Closes the top of a control cabinet under two heavy base plates, so that dropped parts cannot fall among the electrics. Datum: the cell's middle (x) and the plates' front edge (y).

- It lies on four 30 mm bearers at x ±150 and ±400, and is clamped under the plates by M8 screws on those lines at y 35 and 535.
- Frame around it: x ±545, y −10 to 580.
- These pass through:
  - 64 mm drive housings at (±275, 302)
  - sensors with 13 mm nuts at x −266 and 284, y 206 and 398
  - cable ways of 32 mm at x ±57 and ±493, y 525
  - earth lugs reaching 18 mm from (±275, 150)
  - 3 mm cables at (−12, 100) and (±535, 530), in grommets for 10 mm holes and 1.5 mm sheet
  - a 6 mm cable at (347, −6)
- Ten a year.

This is a cover clamped between stiff parts, so between the bearers it carries little but itself. A flat 1.52 mm sheet of 5052 aluminium is enough, and it suits the grommets. It is laser-cut, which makes all the openings in one pass, and painted.

The outline is 1,088 × 588 mm, 1 mm clear of the frame on every side, so it drops in from above.

The openings are larger than what passes through, because base plates and drives are set in place afterwards. The drive housings get 72 mm holes, 4 mm clear all round. The sensors get 26 mm, which leaves room around nuts that measure 15 mm over their corners. Cable ways and earth lugs get 48 mm; a lug reaches 18 mm from the centre, inside the 24 mm radius. The clamping screws have 9 mm holes.

The cable at the front edge lies in an open notch 10 mm wide, inside 30 mm of 6 × 9 mm rubber hose that is pushed onto it before it is wired. A 16 mm notch would leave 5 mm open on either side of the bare cable, so an M3 nut could still fall through, and the edge could chafe the cable. The hose leaves 0.5 mm on either side, and 1 mm of the 10 mm between the frame and the plates' front edge.

The sheet has an earth wire of its own. Paint parts it from bearers and plates, and the cabinet holds 200 V, so without that wire a loose live one could make the whole sheet live. An M5 earth stud goes through a 5.5 mm hole at x 0, y 300, in the 50 mm gap between the base plates, where its head has room. Underneath, a spot of 20 mm round it is left unpainted for the lug of the wire, which runs to the cabinet's earth bar. That bar's nine ways are all taken, so the designer of the cabinet's back plate is asked for one with ten: 135 mm long instead of 124, with its screws 123 mm apart instead of 112.

CAD program (CadQuery, mm):

```python
"""Deck sheet."""

import cadquery as cq

STATIONS = {"left": -275, "right": 275}
CLEAR = {2: 2.4, 3: 3.4, 4: 4.5, 5: 5.5, 6: 6.6, 8: 9}
PROFILE_SIZE = 30
POST_X = 560
POST_YS = (-25, 595)
BASE_HALF = 250
BASE_SCREW_X, BASE_SCREW_YS = 125, (35, 535)
BASE_EARTH_Y = 150
SHEET_T = 1.52
INNER_X = POST_X - PROFILE_SIZE / 2
INNER_Y = (POST_YS[0] + PROFILE_SIZE / 2, POST_YS[1] - PROFILE_SIZE / 2)
BEARER_XS = [x + k * BASE_SCREW_X for x in STATIONS.values() for k in (-1, 1)]
SHUTTLE_CABLE_AT, SENSOR_CABLE_AT, DOOR_CABLE_AT = (347, -6), (-12, 100), (535, 530)  # through the deck sheet
EARTH_STUD_AT = (0, 300)  # M5; a spot of 20 mm round it is left unpainted underneath
LEG_W, LEG_D, LEG_FRONT = 63.5, 76.2, 487
LEG_X, LEG_Y = BASE_HALF - LEG_W / 2, LEG_FRONT + LEG_D / 2
CABLE_WAY = 40  # down through each leg
GROMMET_HOLE = 10
TABLE_Y = 302
HOUSING_D = 64
TABLE_SENSOR_NUT_D = 13
TABLE_SENSOR_AT = (9, 96)  # from the drive housing's middle, to the front and to the rear


def deck_grommets():
    return [SENSOR_CABLE_AT] + [(k * DOOR_CABLE_AT[0], DOOR_CABLE_AT[1]) for k in (-1, 1)]


def table_sensors():
    return [(TABLE_SENSOR_AT[0], k * TABLE_SENSOR_AT[1]) for k in (-1, 1)]


sheet = (
    cq.Workplane("XY")
    .center(0, sum(INNER_Y) / 2)
    .rect(2 * (INNER_X - 1), INNER_Y[1] - INNER_Y[0] - 2)
    .extrude(SHEET_T)
    .edges("|Z")
    .fillet(2)
)

sheet = (
    sheet.faces(">Z")
    .workplane(origin=(0, 0, 0))
    .pushPoints([(x, y) for x in BEARER_XS for y in BASE_SCREW_YS])
    .hole(CLEAR[8])
    .pushPoints([(x, TABLE_Y) for x in STATIONS.values()])
    .hole(HOUSING_D + 8)
    .pushPoints([(x + u, TABLE_Y + v) for x in STATIONS.values() for u, v in table_sensors()])
    .hole(2 * TABLE_SENSOR_NUT_D)
    .pushPoints([(x + u, LEG_Y) for x in STATIONS.values() for u in (-LEG_X, LEG_X)])
    .hole(CABLE_WAY + 8)
    .pushPoints([(x, BASE_EARTH_Y) for x in STATIONS.values()])
    .hole(CABLE_WAY + 8)
    .pushPoints(deck_grommets())
    .hole(GROMMET_HOLE)
    .pushPoints([EARTH_STUD_AT])
    .hole(CLEAR[5])
)

# for the cable in its 9 mm hose
cable_notch = (
    cq.Workplane("XY")
    .box(10, 24, SHEET_T, centered=(True, True, False))
    .edges("|Z")
    .fillet(4)
    .translate((SHUTTLE_CABLE_AT[0], INNER_Y[0], 0))
)

result = sheet.cut(cable_notch)
```
